A two-part cap hides the belt pulley at a robot's elbow. Design the back half, which reaches over the front one; 50 a year. Heights are from the upper arm's outer face.

The arm is 80 mm wide and 32 mm thick, and its bearing boss, 80 mm round on the elbow axis, goes on below it. The arm's back side has two M3 threads, 18 and 4 mm from that axis toward the shoulder, and 18 and 6 mm below the face. Pulley and belt turn at 52 mm radius, from 4 to 31 mm up; cables loop over them to about 64 mm. The front half's rim starts 14 mm to its own side of the centre line and measures 37 mm below to 80 mm above the face outside. The arm's belt cover, 85 mm wide at its foot, ends 72 mm from the axis toward the shoulder; it stands from 12 mm below the face to 70 mm above it. When the elbow folds, the forearm's motor housing sweeps past, its top 39 mm below the face, outside a radius of 118 mm. People may touch the cap while the arm works.

Fingers must not reach the belt, and the belt must not rub, so I wrap the pulley closely. The outside follows a 57 mm radius round the elbow, with about 3 mm between wall and belt at the tightest place. Toward the shoulder the cap runs on to 79 mm, up to 7 mm over the belt cover's end. Its furthest corner lies 87 mm from the axis, well inside the forearm housing's sweep.

It is vacuum-formed ABS, 2 mm thick, with 2.6° of draft from the seam. That seam lies 20 mm past the centre line, so this half covers the front one's rim by 6 mm and no edge stands open.

A notch 82 mm wide, open to the rim, clears the boss by 1 mm and lets the cap come off sideways. Two M3 screws go into 15 mm pillars on the arm's side, which reach just to the cap's inner wall, so tightening them does not bend it.

CAD program (CadQuery, mm):

```python
"""Elbow cap back. x runs along the arm from the shoulder's axis to the elbow's at 375, y toward the front half; the arm's outer face lies at z = 110."""

import math
import cadquery as cq

LINK = 375
CLEAR = {3: 3.4, 4: 4.5, 5: 5.5, 6: 6.6, 8: 9}
BEAM_W = 80
BEAM_IN = 78
BEAM_OUT = 110
CAP_POSTS = [(LINK - 18, 92), (LINK - 4, 104)]
WALL, DRAFT, GAP = 2, 2.6, 0.6
SLOPE = math.tan(math.radians(DRAFT))
COVER_EDGE = 10
ARM_COVER_Z = (98, 180)
ARM_HALF = BEAM_W / 2 + WALL + SLOPE * (BEAM_OUT - ARM_COVER_Z[0])
ELBOW_CAP_R, ELBOW_CAP_END, ELBOW_CAP_END_HALF, ELBOW_CAP_FLAT, ELBOW_CAP_Z, ELBOW_SEAM = 57, 296, 48, 30, (70.5, 192), 20
CAP_WINDOW = (ELBOW_CAP_END, ELBOW_CAP_END + 19)
NOTCH_DEEP = 12


def rounded_outline(*corners):
    """A wire from corners (x, y, radius)."""
    outline = cq.Wire.makePolygon([cq.Vector(x, y, 0) for x, y, r in corners], close=True)
    for x, y, r in corners:
        if r:
            spot = cq.Vector(x, y, 0)
            corner = min(outline.Vertices(), key=lambda v: (v.Center() - spot).Length)
            outline = outline.fillet2D(r, [corner])
    return outline


def cap_outline():
    top = lambda y: LINK + ELBOW_CAP_R + SLOPE * y
    end = lambda y: ELBOW_CAP_END + SLOPE * (ELBOW_SEAM - y)
    return rounded_outline(
        (end(60), 60, 0),
        (end(-ELBOW_CAP_END_HALF), -ELBOW_CAP_END_HALF, COVER_EDGE + 1),
        (LINK - ELBOW_CAP_FLAT, -ELBOW_CAP_R, 40),
        (top(-ELBOW_CAP_R), -ELBOW_CAP_R, ELBOW_CAP_R),
        (top(60), 60, 0),
    )


def cap_shape(inset=0, past=0):
    """The back half of the pod, drafted from the seam and rounded along its faces."""
    low, high = ELBOW_CAP_Z[0] + inset, ELBOW_CAP_Z[1] - inset
    outline = cap_outline()
    if inset:
        outline = outline.offset2D(-inset)[0]
    drafted = (
        cq.Workplane("YZ")
        .polyline([
            (ELBOW_SEAM + past, low - SLOPE * past),
            (ELBOW_SEAM + past, high + SLOPE * past),
            (ELBOW_SEAM - 200, high - SLOPE * 200),
            (ELBOW_SEAM - 200, low + SLOPE * 200),
        ])
        .close()
        .extrude(2 * LINK, both=True)
    )
    return (
        cq.Workplane("XY")
        .add(outline)
        .toPending()
        .extrude(high + 20)
        .intersect(drafted)
        .faces("<Z or >Z")
        .edges("not >Y")
        .fillet(COVER_EDGE - inset)
    )


def arm_window():
    """Where the upper arm leaves a pod: y across, and the link's z."""
    half, low, high = ARM_HALF + GAP, BEAM_IN - 1.5, ARM_COVER_Z[1] + GAP
    top_half = half - SLOPE * (high - ARM_COVER_Z[0])
    return (
        cq.Workplane("YZ", origin=(CAP_WINDOW[0], 0, 0))
        .polyline([
            (-half, low),
            (half, low),
            (half, ARM_COVER_Z[0]),
            (top_half, high),
            (-top_half, high),
            (-half, ARM_COVER_Z[0]),
        ])
        .close()
        .extrude(CAP_WINDOW[1] - CAP_WINDOW[0])
        .edges("|X and <Z")
        .fillet(4)
        .edges("|X and >Z")
        .fillet(COVER_EDGE)
    )


def cap_notch():
    """A notch from the rim for a joint's hub."""
    r = BEAM_W / 2 + 1
    return (
        cq.Workplane("XY", origin=(LINK, r, ELBOW_CAP_Z[0]))
        .slot2D(4 * r, 2 * r, 90)
        .extrude(NOTCH_DEEP)
    )


screw_holes = (
    cq.Workplane("XZ", origin=(0, -ELBOW_CAP_R, 0))
    .pushPoints(CAP_POSTS)
    .circle(CLEAR[3] / 2)
    .extrude(-(WALL + 1))
)

cover = (
    cap_shape()
    .cut(cap_shape(WALL, 1))
    .cut(arm_window())
    .cut(cap_notch())
    .cut(screw_holes)
)

result = cover
```
